Motor current has to pass through the wall of a vacuum housing: 120 A while charging and up to 900 A for about 5 s, at up to 600 Hz. This conductor is cast into a resin plug that reaches from 34 mm inside the housing's outer flat to 20 mm outside it. Three stand in the plug on a 46 mm circle.

Outside, a cable lug 5 mm thick with a 13 mm hole is clamped by an M12 nut; its seat lies 35 mm from the flat. Inside, a lug with a 17 mm palm, 4 mm thick, is fastened by an M8 screw driven from above, 52 mm behind the flat. The resin must hold the conductor against the nut's torque and against being pulled or pushed. Make 900 a year.

A copper shank of 16 mm gives 201 mm², or 4.5 A/mm² at 900 A. At 600 Hz the current crowds toward the surface, with a skin depth of 2.7 mm, and the shank's resistance is about 1.75 times that for direct current. The stud is turned, since nearly all of it is round, and silver-plated for its contact faces.

Outside, a 24 mm collar seats the lug, so the current enters through its face and the M12 thread only clamps. Inside, a flat is milled 2 mm above the axis over the last 22 mm, and tapped M8 through 10 mm of copper. The lug lies on it, facing up to the screwdriver. The section where this flat begins is the smallest before the joint: 132 mm², or 6.8 A/mm². Direct current would warm the copper there by 1.2 K in 5 s; with 1.75 times the loss it is about 2 K, which does no harm.

Within the resin a round groove stops the stud from sliding, and a second flat, 6 mm from the axis, stops it from turning under the nut.

The part in build123d (millimetres):

```python
"""Power stud. z = 0 is the housing's outer flat, z points out of the housing, and y is up."""

from build123d import *

POWER_FLANGE = 20
STUD_D = 16
STUD_COLLAR = 24
STUD_FACE = 35
STUD_TIP = 58
STUD_TAIL = -62
STUD_KEY = 3
STUD_PALM, STUD_PALM_L, STUD_SCREW, STUD_FLAT, STUD_FLAT_Z = 2, 22, -52, 6, (-26, -10)  # the flats' heights count from the axis
ORIGIN = [(0, 0)]
UP = (Align.CENTER, Align.CENTER, Align.MIN)


def rod(d, z0, z1, at=ORIGIN, on=Location(), mode=Mode.ADD):
    with Locations(*[on * Pos(x, y, min(z0, z1)) for x, y in at]):
        Cylinder(d / 2, abs(z1 - z0), align=UP, mode=mode)


def bore(d, z0, z1, at=ORIGIN, on=Location()):
    rod(d, z0, z1, at, on, Mode.SUBTRACT)


def slab(w, h, z0, z1, at=ORIGIN, r=0, on=Location(), mode=Mode.ADD):
    with BuildSketch(Plane(on * Pos(0, 0, z0)), mode=Mode.PRIVATE) as outline:
        with Locations(*at):
            RectangleRounded(w, h, r) if r else Rectangle(w, h)
    extrude(outline.sketch, amount=z1 - z0, mode=mode)


def window(w, h, z0, z1, at=ORIGIN, r=0, on=Location()):
    slab(w, h, z0, z1, at, r, on, Mode.SUBTRACT)


def turned(*profile, on=Location(), mode=Mode.ADD):
    """A profile of (radius, z) revolved about z; a third number rounds that corner."""
    with BuildSketch(Plane(on * Plane.XZ.location), mode=Mode.PRIVATE) as section:
        Polygon(*[corner[:2] for corner in profile], align=None)
        for r, z, size in (corner for corner in profile if len(corner) > 2):
            fillet(section.vertices().sort_by_distance((r, z))[0], size)
    revolve(section.sketch, axis=Axis.Z.located(on), mode=mode)


STUD_SEAT = Pos(0, STUD_PALM, STUD_SCREW) * Rot(-90, 0, 0)

r, collar = STUD_D / 2, STUD_COLLAR / 2
with BuildPart() as stud:
    turned((0, STUD_TAIL), (r - 0.5, STUD_TAIL), (r, STUD_TAIL + 0.5), (r, POWER_FLANGE), (collar, POWER_FLANGE), (collar, STUD_FACE - 0.5), (collar - 0.5, STUD_FACE),
           (6, STUD_FACE, 0.4), (6, STUD_TIP - 1.2), (4.8, STUD_TIP), (0, STUD_TIP))
    Torus(r, STUD_KEY / 2, mode=Mode.SUBTRACT)
    window(STUD_D, STUD_D, *STUD_FLAT_Z, [(0, STUD_FLAT + r)])  # holds the nut's torque in the resin
    window(STUD_D, STUD_D, STUD_TAIL, STUD_TAIL + STUD_PALM_L, [(0, STUD_PALM + r)])
    bore(8, -STUD_D, 0, on=STUD_SEAT)

result = stud.part
```
